Two drawers in a bathroom cabinet each need a visible front, so 4,000 a year.

Every front has a place 436 wide and 218 high, measured from the lower left corner of that place. Leave 2 mm at both sides, and 2 mm at the bottom as the gap to the next front. The case leaves 21 from its front plane to the parts behind, and the front must lie flush with that plane without touching them.

A separate drawer box is fixed to the rear face by four 4 x 30 screws from inside. They sit 160 either side of the middle, 57 and 107 up, and come through 15 mm of box. The box's top edge is 132 up. A pull takes two M4 screws, 128 apart, also from behind. A child may stand on the open drawer: 250 N. Wet hands will touch it daily.

With the gaps taken off, the front is 432 x 216. I rout it from 18 mm MDF, which paints smoothly and leaves 3 mm behind it.

The box screws reach 15 into the board. Their pilots stop there, with 3 mm left under the painted face, so nothing breaks through. Under a standing child each of the four screws takes about 63 N sideways, which is little for a 4 mm screw.

The pull goes 48 below the top edge, or 170 up. That is 38 above the drawer box, so the pull's screw heads stay clear of it and can be tightened after the front is on. Its two holes are 4.5 mm, drilled through.

The edges of both faces are rounded by 1 mm. A sharp edge would hold less paint and let water into the board.

The model, in OpenSCAD:

```openscad
/*
Drawer front.

The origin is at the middle of the lower edge of the front's place, 218 from its
left corner, and on the board's rear face. X runs to the right, Y to the rear, Z up.
*/

$fn = 96;

BOARD = 18;
THIN = 15;
EASE = 1;
MEDIUM = [4, 30];
PILOT = 2.8;
CLEAR = 4.5;
WIDTH = 740;
INSIDE = WIDTH / 2 - BOARD;
BAY_X = -84;
BAY_W = INSIDE - BAY_X;
GAP = 2;
FRONT_H = 216;
PITCH = FRONT_H + GAP;
FRONT_W = BAY_W - 2 * GAP;
PULL_DROP = 48;
PULL_HOLES = 128;
BOX_Z = 12;
BOX_SCREW_PITCH = 320;
BOX_SCREW_ZS = [45, 95];
eps = 0.01;

function pair(middle, spacing) = [middle - spacing / 2, middle + spacing / 2];

IN_BOX = [for (x = pair(0, BOX_SCREW_PITCH), z = BOX_SCREW_ZS) [x, BOX_Z + z]];
IN_PULL = [for (x = pair(0, PULL_HOLES)) [x, PITCH - PULL_DROP]];

// A centred upright board, with the edges of its two faces rounded.
module eased_board(width, thickness, height, radius = EASE) {
    hull()
        for (a = [0 : 360 / $fn : 90]) {
            inset = radius * (1 - cos(a));
            cube([
                width - 2 * inset,
                thickness - 2 * radius * (1 - sin(a)),
                height - 2 * inset
            ], center = true);
        }
}

// Holes into the rear face, at [x, z] points.
module holes(points, diameter, depth) {
    for (p = points)
        translate([p[0], eps, p[1]])
            rotate([90, 0, 0])
                cylinder(d = diameter, h = depth + eps);
}

module front() {
    difference() {
        translate([0, -BOARD / 2, GAP + FRONT_H / 2])
            eased_board(FRONT_W, BOARD, FRONT_H);
        holes(IN_PULL, CLEAR, BOARD + eps);
        // The screws pass through the box's board first
        holes(IN_BOX, PILOT, MEDIUM[1] - THIN);
    }
}

front();
```
